One sliding plate decides whether this transfer switch obeys its electronics, a handle or nobody. Places are for its left stop, Auto, in mm from the drive's left edge (x), lower ears (z) and mounting plate (D); Manual lies 10 further right, Lock 20.

- Cover, D 171.5 to 174: the handle slot, x 151.9 to 160.9, z 79.2 to 154.6, may open only at Manual. The hasp pins' slots, 4 high, cross its ends and give the bar z 77.2 to 156.6. Two slots 6.6 high at z 100 and 134 give 6 mm pegs 20 mm of travel from x 120.
- Keeper behind it, to D 168.3: 6.1 mm holes there, and 2.9 mm tapping screws. Its two runners, up to D 171.3, leave the bar z 82 to 151.8.
- Handle: 8 x 12 bar, pivot D 121, z 116.5, ±28°; pushed hard, it goes on to a steel stop at ±30.2° as its end buffers give.
- Padlock hasp: rests at D 177. It leaves x 141.8 to 154, z 74.3 to 163.5 free to D 184.2; 5.2 mm pins pass at x 138.6, z 79.2 and 154.6.

Pushed with 10 N. 3,000 a year.

The plate needs one opening that meets the cover's slot at Manual and solid plastic on both sides of it. At Auto and at Lock that plastic overlaps the slot's edge by 1 mm. I mould the slider in PC-ABS V0, 72 x 85 mm and 3 mm thick, so that its face carries the hasp at D 177.

The opening follows the handle's swing. The bar's full 12 mm pass through it as the handle goes in and out, at up to 28°: they sweep z 81.5 to 151.4 at D 174, and 76.2 to 156.7 at D 184. The opening is therefore 73 mm high at the back and spreads toward the front into a funnel, which also guides the bar in. At 8.9 mm its back leaves 0.9 mm beside the bar.

For a hard push, a bar 12 mm high throughout is too high. At 30.2° it sweeps z 78.7 to 154.2 at D 174 and 72.9 to 160 at D 184, so it strikes the slider, whose opening is 1.8 mm short for it below and 0.7 mm above, before it reaches its steel stop. The keeper's runners are in its way too, by 1.7 mm below and 0.8 mm above, and so is the hasp's lower end. A longer opening alone would therefore not free the bar, and runners cut back for it would uncover the cover's lower pin slot by about 1 mm at Auto.

So I ask the handle's designer for a neck: from 55 to 80 mm from its pivot, the bar is to be 8 mm high instead of 12. At 30.2° it then clears the slider by 0.5 mm, the keeper by 0.6 mm and the hasp by 0.9 mm. A pull of 190 N at 250 mm from the pivot bends the neck with 434 MPa, so I also ask for 42CrMo4, quenched and tempered to a yield strength of 900 MPa. The slider is drawn for this bar, and no handle without the neck may go with it.

A collar carries the funnel forward to D 184, inside the hasp. Of its two flanks only the right one has a wall, about 1.7 mm thick; the hasp closes the left.

Two 6 mm bosses go through the cover and take the keeper's screws. They stop the slider at both ends. Two 5.5 mm holes let the hasp's pins through.

The part in build123d (millimetres):

```python
"""Mode slider, drawn at Auto. x and z are the brief's; D runs toward -y, so y = -D."""

from build123d import *

DRAFT = 0.6  # degrees, on the collar, its core, the bosses and their pilot holes
PILOT = 2.3
NOSE_D = 174
SLIDER_X = (94.4, 166.4)
SLIDER_Z = (74, 159)
SLIDER_D = 177
SLOT_X = (141.8, 151)
SLIDER_BACK_D = NOSE_D + 0.05
HASP_D = 185.8
FUNNEL_Z, SLOT_Z = (73.5, 160.5), (80.5, 153.5)  # at the front, where it runs out below; at the back
GUIDE_BOSSES, GUIDE_DIA = [(120, 100), (120, 134)], 6
LOCK_PINS = [(138.6, 79.2), (138.6, 154.6)]
LOCK_FOOT = 5.2
KEEPER_D = (168.3, 171.3)
FRONT = Plane.XZ
ADD, CUT = Mode.ADD, Mode.SUBTRACT


def inset(ends, by):
    return ends[0] + by, ends[1] - by


def rect(u, v, r=0):
    """A rectangle between the ends u and v, with corners of radius r."""
    with BuildSketch() as sketch:
        with Locations((sum(u) / 2, sum(v) / 2)):
            Rectangle(abs(u[1] - u[0]), abs(v[1] - v[0]))
        if r:
            fillet(sketch.vertices(), r)
    return sketch.sketch


def discs(dia, *centres):
    with BuildSketch() as sketch:
        with Locations(*(centres or [(0, 0)])):
            Circle(dia / 2)
    return sketch.sketch


def prism(plane, sketch, start, end, mode, draft):
    """Extrudes a sketch, or a list of them, between two offsets of the plane. With draft it narrows toward the end."""
    first, way, solids = plane.offset(start), plane.z_dir * (end - start), []
    for face in (f for one in (sketch if isinstance(sketch, list) else [sketch]) for f in one.faces()):
        solid = Solid.extrude(first * face, way)
        sides = [f for f in solid.faces() if abs(f.normal_at().dot(plane.z_dir)) < 0.5]
        solids.append(solid.draft(sides, Plane(first.origin, z_dir=way), draft) if draft else solid)
    add(solids, mode=mode)


def along_d(sketch, start, end, mode=ADD, draft=0):
    prism(FRONT, sketch, start, end, mode, draft)


back, top = SLIDER_BACK_D, HASP_D - 1.8
collar_x, collar_z = (SLOT_X[0] + 0.3, SLOT_X[1] + 1.7), (SLIDER_Z[0] + 0.6, FUNNEL_Z[1] + 2.5)
with BuildPart() as slider:
    along_d(rect(SLIDER_X, SLIDER_Z, 6), back, SLIDER_D)
    fillet(slider.edges().group_by(Axis.Y)[0], 1)
    # funnel for the handle bar, which needs the neck asked for, 8 high, to reach its steel stop
    along_d(rect(collar_x, collar_z), back, top, draft=DRAFT)
    loft([(FRONT.offset(d) * rect(x, z)).face() for d, x, z in ((back, inset(SLOT_X, 0.15), SLOT_Z), (top, SLOT_X, FUNNEL_Z))], mode=CUT)
    along_d(rect(inset(SLOT_X, 1.8), (158.5, 161)), back, back + 4, CUT, DRAFT)  # core
    along_d(discs(GUIDE_DIA, *GUIDE_BOSSES), back, KEEPER_D[0], draft=DRAFT)
    along_d(discs(PILOT, *GUIDE_BOSSES), KEEPER_D[0], SLIDER_D - 1.2, CUT, DRAFT)
    along_d(discs(LOCK_FOOT + 0.3, *LOCK_PINS), back, SLIDER_D, CUT)

result = slider.part
```
